In a toy drone, a motor's wires plug in just inside the open end of an aluminium tube. Something must hold that connector in the tube's mouth, and stop two thin lamp wires from chafing on the metal edge.
- Tube: 11.4 mm bore.
- Connector socket: 4.5 mm wide and 3.2 mm high, centred on the tube's axis, its face 0.5 mm inside the mouth.
- Lamp wires: two, 0.7 mm thick, side by side just under the socket, centred 2.1 mm below the axis.
- A peg enters the tube from above; its near side is 4 mm from the mouth.
- Load: vibration and the weight of the wires. The socket must pull out by hand when a motor is changed.
- 200,000 a year.

The load is tiny and the parts must come out again, so a soft squeeze fit is enough. Foam gives that, and a steel-rule die cuts hole and rim in one stroke.

The disc is 12 mm across, so the 11.4 mm bore squeezes it by 0.6 mm and it stays put without glue. Its hole is 4.3 x 3.0 mm, 0.2 mm under the socket each way, and grips it lightly.

For the lamp wires I open the hole downward with a notch 1.7 mm wide, ending 2.6 mm below the axis. The pair measures about 1.5 mm across, so it lies in the notch unpinched. About 3 mm of foam or more remains between any hole edge and the tube.

At 3 mm thick, starting level with the socket's face, the disc ends 3.5 mm in and clears the peg.

The part in FreeCAD (millimetres):

```python
"""Boom grommet. A foam ring in the boom's mouth: it holds the motor's socket, and keeps the lamp's wires off the tube's edge.
Drawn flat: the tube's axis is Z, and -Y is down."""

import FreeCAD as App
import Part
from FreeCAD import Vector

SOCKET_T = 3.2
SOCKET_END = 1.5
MOTOR_LEAD = (2, 1.5)
GROMMET_D = 12
GROMMET_T = 3
GROMMET_WAY = (1.7, 1)


def both_sides(half):
    """A closed outline from its half at +X."""
    return [*half, *((-x, y) for x, y in reversed(half) if x)]


def poles(kind):
    """Where a connector's contacts lie along its X."""
    count, pitch = kind
    return [(k - (count - 1) / 2) * pitch for k in range(count)]


GROMMET_HOLE = both_sides([(poles(MOTOR_LEAD)[-1] + SOCKET_END - 0.1, SOCKET_T / 2 - 0.1), (poles(MOTOR_LEAD)[-1] + SOCKET_END - 0.1, 0.1 - SOCKET_T / 2),
                           (GROMMET_WAY[0] / 2, 0.1 - SOCKET_T / 2), (GROMMET_WAY[0] / 2, -SOCKET_T / 2 - GROMMET_WAY[1])])

points = [Vector(x, y, 0) for x, y in GROMMET_HOLE]
hole = Part.Face(Part.makePolygon(points + points[:1])).extrude(Vector(0, 0, GROMMET_T))
grommet = Part.makeCylinder(GROMMET_D / 2, GROMMET_T).cut(hole)

result = grommet
Part.show(result)
```
